This gear takes the slewing motor's drive to the input of a hollow reducer in a robot's turret. Datum: the face of the reducer's input flange, z up.

- Input flange: 124 across, six M6 threads 10 deep on a 106 circle.
- Motor pinion: module 1.5, 29 teeth, 20° pressure angle, axis 97.5 from ours, teeth from z = -4 to 14.
- Upper bearing: 80 x 100 x 10, inner ring from z = 16.7 to 26.7. The turret's shoulder above its outer ring is at 27.
- A fixed tube, 60 across, passes up the middle.
- Turret room: 162 across up to z = 15, then 100.

The pinion gives 24 N m at peak, and our gear turns at up to 1,200 rpm in grease. The bearing goes on from above after the gear is bolted down. We need 1,500 a year.

The centre distance fixes the tooth count: 2 × 97.5 / 1.5 - 29 = 101. The tips are then 154.5 across and clear the 162 room.

The tooth force is 24 / 0.02175 = 1,100 N. On teeth 14 wide that is 1,100 / (14 × 1.5) = 52 MPa, or about 115 with the tooth's form factor. That is light, so the case is there for wear. I take 16MnCr5, turned, hobbed, case-hardened, then ground on journal and pilot. The pinion's teeth overlap ours by 2 at each end, so small height errors cost no contact.

A recess 2 deep and 124 across centres the gear on the flange. Six counterbores, 7 deep, sink the M6 heads below the web's top at z = 12. Standing on it, they would reach 18 and strike the turret's step at 15.

The journal is 80.01 across, so the warmed bearing slides down to a shoulder 85 across. Its top stops at 26.7, level with the inner ring. A bore of 64 leaves 2 all round the fixed tube.

CAD program (build123d, mm):

```python
"""Centre gear.

Here z points down, from an origin 27 below the input flange's face: that face lies on z = -27, and the brief's z = 12 is -39.
"""

from dataclasses import dataclass, replace
from math import acos, ceil, cos, degrees, pi, radians, sin, tan
from build123d import *

PITCH = {3: 0.5, 4: 0.7, 5: 0.8, 6: 1, 8: 1.25, 10: 1.5, 12: 1.75}
CLEARANCE = {3: 3.4, 4: 4.5, 5: 5.5, 6: 6.6, 8: 9, 10: 11, 12: 13.5, 16: 18}
COUNTERBORE = {3: 6.5, 4: 8, 5: 10, 6: 12, 8: 15, 10: 18, 12: 21, 16: 36}
WASHERS = {"Washer 5x10": (5.3, 10, 1), "Washer 6x22": (6.6, 22, 2), "Spring washer": (10.5, 23, 2), "Shim ring": (20.1, 28, 0.5), "Preload shim": (6.1, 12, 0.5),
           "Washer 10x20": (10.5, 20, 2), "Serrated washer": (5.3, 10, 0.6), "Insulating bush": (4.1, 9, 1.5), "Feeder bush": (6.1, 16, 2),
           **{f"Sealing ring {size}": (size + 0.2, size + 4, 1) for size in (5, 6, 8, 10)}}  # bore, outside, thickness
TIGHT = 0.005
END_FLOAT = 0.3  # between the bearing's outer ring and the turret's shoulder, so that the turret doesn't press on the bearing when it is bolted to the reducer
X, Y, Z = Vector(1, 0, 0), Vector(0, 1, 0), Vector(0, 0, 1)


def frame(origin, z, x=None):
    """A place whose z points along z."""
    return Plane(origin, x_dir=x if x is not None else Y if abs(z.X) > 0.5 else X, z_dir=z).location


def point(place, *at):
    return (place * Pos(*at)).position


def heading(place, way):
    return point(place, way) - place.position


def polar(radius, angle):
    return radius * cos(radians(angle)), radius * sin(radians(angle))


def evenly(count, start=0.0):
    return [start + 360 * k / count for k in range(count)]


def circle_of(place, diameter, angles, z=0.0):
    return [point(place, *polar(diameter / 2, angle), z) for angle in angles]


@dataclass
class Bolts:
    """Like screws. The points lie on the joint face, and way leads from there to the heads.

    Cap screws are of class 12.9. Threads in metal get locking compound, which also seals those that open into a grease room.
    """
    points: list
    way: Vector
    size: int
    length: float
    grip: float  # from the joint face to the heads' seat
    sink: float = 0  # counterbore or spot face above the seat
    through: float = 0  # the tapped hole opens at this depth
    standard: str = "ISO4762"
    washer: str = ""

    @property
    def head(self):
        return self.grip + (WASHERS[self.washer][2] if self.washer else 0)

    @property
    def seat(self):
        return max(COUNTERBORE[self.size], WASHERS[self.washer][1] + 1 if self.washer else 0)

    @property
    def thread(self):
        blind = ceil(self.length - self.head + 1.5 * PITCH[self.size])
        return self.through if 0 < self.through < blind + 6 else blind

    @property
    def depth(self):
        return self.through or self.thread + ceil(2 * PITCH[self.size])

    def moved(self, place):
        return replace(self, points=[point(place, at) for at in self.points], way=heading(place, self.way))

    def within(self, place):
        return self.moved(place.inverse())


@dataclass
class Gear:
    module: float
    teeth: int
    start: float
    end: float
    shift: float = 0
    addendum: float = 1
    pressure: float = 20
    backlash: float = 0.04

    @property
    def radius(self):
        return self.module * self.teeth / 2

    @property
    def tip(self):
        return self.radius + (self.addendum + self.shift) * self.module

    @property
    def root(self):
        return self.radius - (1.25 - self.shift) * self.module

    @property
    def base(self):
        return self.radius * cos(radians(self.pressure))

    def half_tooth(self, radius):
        """Half the angle, in radians, that a tooth fills at a radius."""
        angle, roll = radians(self.pressure), acos(min(self.base / radius, 1))
        return (pi / 2 + 2 * self.shift * tan(angle) - self.backlash / self.module) / self.teeth + tan(angle) - angle - tan(roll) + roll


HERE = Location()
TURRET_FOOT = 322
J1_STACK = frame((0, 0, TURRET_FOOT), -Z)
CENTRE_GEAR = Gear(1.5, 101, -39, -25)
CENTRE_SEAT = -54
CENTRE_BEARING = CENTRE_SEAT + END_FLOAT  # its upper face
SUN_FLANGE, SUN_TOP = 62, -27
CENTRE_GEAR_SCREWS = Bolts(circle_of(J1_STACK, 106, evenly(6), SUN_TOP), Z, 6, 12, 5, 7, through=10)
CENTRE_GEAR_BLANK = [(32, CENTRE_BEARING, 0.5), (40 + TIGHT, CENTRE_BEARING, 0.5), (40 + TIGHT, CENTRE_BEARING + 10), (42.5, CENTRE_BEARING + 10), (42.5, CENTRE_GEAR.start),
                     (CENTRE_GEAR.tip, CENTRE_GEAR.start, 0.5), (CENTRE_GEAR.tip, CENTRE_GEAR.end, 0.5), (SUN_FLANGE, CENTRE_GEAR.end, 0.5), (SUN_FLANGE, SUN_TOP), (32, SUN_TOP, 0.5)]


def rounded(corners):
    """For each corner (x, y, radius): where its arc starts, its middle, and where it ends."""
    flat, arcs = [Vector(corner[0], corner[1]) for corner in corners], []
    for k, corner in enumerate(corners):
        here, radius = flat[k], corner[2] if len(corner) > 2 else 0
        back, ahead = (flat[k - 1] - here).normalized(), (flat[(k + 1) % len(flat)] - here).normalized()
        if radius:
            half = radians(back.get_angle(ahead)) / 2
            arcs.append((here + back * (radius / tan(half)), here + (back + ahead).normalized() * (radius / sin(half) - radius), here + ahead * (radius / tan(half))))
        else:
            arcs.append((here, None, here))
    return arcs


def outline(corners, place=HERE):
    """A face from corners with their radii."""
    arcs, edges = rounded(corners), []
    for (start, middle, end), following in zip(arcs, arcs[1:] + arcs[:1]):
        if middle is not None:
            edges.append(Edge.make_three_point_arc(start, middle, end))
        edges.append(Edge.make_line(end, following[0]))
    return place * Face(Wire(edges))


def at_y(y):
    return Plane.XZ.offset(-y).location


def at_z(z):
    return Pos(0, 0, z)


def chamfered(profile):
    """A half section (radius, z, chamfer) as the corners of an outline. A negative chamfer is a fillet's radius."""
    flat, points = [Vector(corner[0], corner[1]) for corner in profile], []
    for k, (_, _, *size) in enumerate(profile):
        if size and size[0] > 0:
            points += [(flat[k] + (other - flat[k]).normalized() * size[0], []) for other in (flat[k - 1], flat[(k + 1) % len(flat)])]
        else:
            points.append((flat[k], [-value for value in size]))
    return [(p.X, p.Y, *radius) for k, (p, radius) in enumerate(points) if (p - points[k - 1][0]).length > 1e-6]


def spun(profile):
    return Solid.revolve(outline(chamfered(profile), at_y(0)), 360, Axis.Z)


def turned(profile, place=HERE, mode=Mode.ADD):
    revolve(outline(chamfered(profile), place * at_y(0)), Axis(place.position, heading(place, Z)), mode=mode)


def drilled(profile, points, way):
    tool = spun(profile)
    add([frame(at, way) * tool for at in points], mode=Mode.SUBTRACT)


def cleared(*groups):
    for bolts in groups:
        hole, seat = CLEARANCE[bolts.size] / 2, bolts.seat / 2
        shank = [(hole, 0), (hole, bolts.grip)] if bolts.grip else []
        head = [(seat, bolts.grip), (seat, bolts.grip + bolts.sink)] if bolts.sink else []
        drilled([(0, 0), *shank, *head, (0, bolts.grip + bolts.sink)], bolts.points, bolts.way)


def tooth_space(gear):
    """One involute tooth space, on the x axis."""
    low, top = max(gear.base, gear.root + 0.15 * gear.module), gear.tip + 0.03 * gear.module

    def flank(radius, side):
        return Vector(*polar(radius, side * degrees(pi / gear.teeth - gear.half_tooth(radius))))

    rim = [[flank(low, -1), flank(gear.root, -1), flank(gear.root, 1), flank(low, 1)], [flank(top, 1), Vector(top + gear.module, 0), flank(top, -1)]]
    edges = [Edge.make_line(a, b) for run in rim for a, b in zip(run, run[1:])]
    for side in (1, -1):
        curve = [flank(low + (top - low) * share, side) for share in (0, 0.12, 0.35, 0.65, 1)]
        edges += [Edge.make_three_point_arc(*arc) for arc in ([curve[::2]] if gear.teeth > 20 else [curve[:3], curve[2:]])]
    return Face(Wire(edges))


def hobbed(gear, run_in=0):
    """Cuts the teeth; one of them stands on the x axis."""
    space = Solid.extrude(at_z(gear.start - run_in) * tooth_space(gear), Z * (gear.end - gear.start + run_in))
    add([Rot(0, 0, angle) * space for angle in evenly(gear.teeth, 180 / gear.teeth)], mode=Mode.SUBTRACT)


with BuildPart() as gear:
    turned(CENTRE_GEAR_BLANK)
    cleared(CENTRE_GEAR_SCREWS.within(J1_STACK))
    hobbed(CENTRE_GEAR)

result = gear.part
```
